The rear wall of a soil probe's case closes the box and ties its three cross plates together. Taking the middle of the case's lower edge as the datum, the case is 150 mm wide and 225 mm high. The floor and roof have M4 threads in their rear edges, 58 mm to each side, at heights of 4 and 221 mm; a motor shelf has two more at 178 mm, 66 and 29 mm to the right as the rover drives. The feed motor pushes the shelf up with 200 N, half of it into this wall. If the rover backs into an obstacle, its whole laden weight of about 200 N may press on the middle. Inside, 10 mm are free at mid-height. One a year is needed.

Nothing on this wall needs a bend or a boss, so it is a flat plate cut by laser from 3.04 mm aluminium 5052-H32. The laser cuts the holes in the same run, since a drilling jig wouldn't pay for one plate a year, and the edges are tumbled.

Backing into something is the case that sets the thickness. The shelf holds only one side, so I count the whole 217 mm between floor and roof. Treated as a simple strip with 200 N in the middle, the plate sees 10.9 N m, or 47 MPa, and gives about 1.7 mm. That is well short of the 10 mm free behind it.

It covers the full 150 x 225 mm, with 2 mm corners. Six 4.5 mm holes match the threads. The shelf's half share of the push is 100 N on two screws, so each hole's edge bears only 50 / (4 × 3.04) = 4 MPa.

The part in OpenSCAD (millimetres):

```openscad
/* Case back. The origin is the middle of its outer face, 112.5 above the case's lower edge; x runs to the rover's left, y up and z forward into the case. */

$fn = 96;

CASE_X = 75;
CASE_Z = [-100, 125];
CASE_T = 3.04;
SHELF_T = 7.94;
SHELF_Z = 74;
CASE_LEVELS = [CASE_Z[0] + SHELF_T / 2, CASE_Z[1] - SHELF_T / 2];
CASE_SCREW_X = [-58, 58];
SHELF_SCREW_X = [-66, -29];
CASE_SCREWS = [
    for (x = CASE_SCREW_X, z = CASE_LEVELS) [x, z],
    for (x = SHELF_SCREW_X) [x, SHELF_Z + SHELF_T / 2]
];
CASE_MID = (CASE_Z[0] + CASE_Z[1]) / 2;
size = [2 * CASE_X, CASE_Z[1] - CASE_Z[0]];
t = CASE_T;
radius = 2;
holes = [for (s = CASE_SCREWS) [s[0], s[1] - CASE_MID]];
d = 4.5;

module rounded_rectangle(size, r) {
    offset(r = r)
        square([size[0] - 2 * r, size[1] - 2 * r], center = true);
}

linear_extrude(height = t)
    difference() {
        rounded_rectangle(size, radius);
        for (p = holes)
            translate(p)
                circle(d = d);
    }
```
